Blade for the drone's two clockwise propellers (seen from above), two blades to each. That makes 200,000 a year.

The blade swings freely on a post of 3.8 mm, 5.1 mm from the rotor axis. It has 3.3 mm of height there, between the hub's shoulder and a cap. On the rotor axis stands a sleeve, 3.2 mm across, which the blade's root must pass as it swings at least 90 degrees either way for packing. Stay within 72 mm of the rotor axis, as the next propeller is close.

The pair lifts about 0.47 N in hover at 6,600 rpm and 0.95 N at 9,600 rpm. Power is short. It will hit grass and fingers.

Because it will hit things, the blade is plain PA6, which bends where a stiffer filled grade would snap. It is injection moulded.

The tip is 58.9 mm from the pivot, so the propeller measures 128 mm and keeps 8 mm inside its limit. The blade is widest, 15.7 mm, about 20 mm out, and narrows to 6 mm at the tip. Its angle falls from about 20 degrees there to 9 degrees near the tip, since the tip moves faster. Thickness goes from 1.9 mm at the root to 0.8 mm.

At full speed a blade of about 0.75 g pulls on its post with some 24 N. The eye, 6.6 mm outside with a 3.95 mm bore and 3.1 mm high, has 8.2 mm² beside the post, an average of 3 MPa. A flat, 0.4 mm deep, behind the eye takes the gate, so its stub clears the sleeve. It leaves 0.9 mm behind the post, to be spin-tested.

CAD program (build123d, mm):

```python
"""Blade B. The origin is on its pivot, half way up the eye; the tip points to +x, and the rotor axis is at x = -5.1."""

from functools import cache
from build123d import *

GATE_ROOM = 0.4  # depth of the flat for the gate's stub
HUB_POST_D = 3.8
EYE_D = 6.6
EYE_H = 3.1
BLADE_ROWS = [
    (1.0, 2.7, 0.3, -2.7, -0.5, 1.9),
    (6, 4.0, 1.1, -4.4, -2.0, 1.6),
    (11, 6.2, 1.8, -6.5, -3.5, 1.3),
    (20, 6.7, 1.4, -9.0, -4.4, 1.1),
    (32, 6.1, 0.1, -8.6, -3.9, 1.0),
    (45, 5.3, -0.8, -6.3, -3.1, 0.9),
    (55, 4.5, -1.3, -4.4, -2.7, 0.8),
    (58.9, 4.1, -1.6, -2.0, -2.4, 0.8),
]
BLADE_CAMBER, BLADE_LAND = 0.06, 0.5


def faired(rows, count):
    """Rows at even steps of their first size, on curves that pass through the given ones without overshoot."""
    rates = [[(v - u) / (b[0] - a[0]) for u, v in zip(a, b)] for a, b in zip(rows, rows[1:])]
    slopes = [rates[0], *([2 * p * q / (p + q) if p * q > 0 else 0 for p, q in zip(a, b)] for a, b in zip(rates, rates[1:])), rates[-1]]
    out = []
    for i in range(count):
        s = rows[0][0] + (rows[-1][0] - rows[0][0]) * i / (count - 1)
        k = max(j for j in range(len(rows) - 1) if rows[j][0] <= s)
        h = rows[k + 1][0] - rows[k][0]
        t = (s - rows[k][0]) / h
        out.append([(1 + 2 * t) * (1 - t) ** 2 * a + t * (1 - t) ** 2 * h * p + t * t * (3 - 2 * t) * b + t * t * (t - 1) * h * q for a, b, p, q in zip(rows[k], rows[k + 1], slopes[k], slopes[k + 1])])
    return out


def blade_curve(row, lift):
    """Points across a section, from the trailing edge; lift is 1 on top, -1 underneath and 0 on the camber line."""
    x, lead_y, lead_z, trail_y, trail_z, thick = row
    points = []
    for t, arch, full in zip((0, 0.25, 0.5, 0.75, 0.9, 1), (0, 0.66, 0.98, 0.84, 0.44, 0), (0, 0.55, 0.92, 1, 0.7, 0)):
        z = trail_z + (lead_z - trail_z) * t + BLADE_CAMBER * (lead_y - trail_y) * arch
        points.append(Vector(x, trail_y + (lead_y - trail_y) * t, z + lift * (BLADE_LAND + (thick - BLADE_LAND) * full) / 2))
    return points


def blade_spline(points):
    return Edge.make_spline(points, parameters=[0, 0.25, 0.5, 0.75, 0.9, 1])


def blade_sections():
    return faired(BLADE_ROWS, 24)


@cache
def make_blade_a():
    """Turns anticlockwise, seen from above."""
    sections = []
    for row in blade_sections():
        over, under = blade_curve(row, 1), blade_curve(row, -1)
        sections.append(Face(Wire([blade_spline(over), Edge.make_line(over[-1], under[-1]), blade_spline(under), Edge.make_line(under[0], over[0])])))
    r = HUB_POST_D / 2 + 0.075
    with BuildPart() as blade:
        loft(sections)
        Cylinder(EYE_D / 2, EYE_H)
        split(bisect_by=Plane.YZ.offset(GATE_ROOM - EYE_D / 2))  # the gate's stub passes the hub
        with BuildSketch(Plane.XZ):
            Polygon((0, -EYE_H / 2), (r + 0.2, -EYE_H / 2), (r, 0.2 - EYE_H / 2), (r, EYE_H / 2), (0, EYE_H / 2), align=None)
        revolve(axis=Axis.Z, mode=Mode.SUBTRACT)
    return blade.part


part = make_blade_a()

with BuildPart() as twin:
    add(part)
    mirror(about=Plane.XZ, mode=Mode.REPLACE)

result = twin.part
```
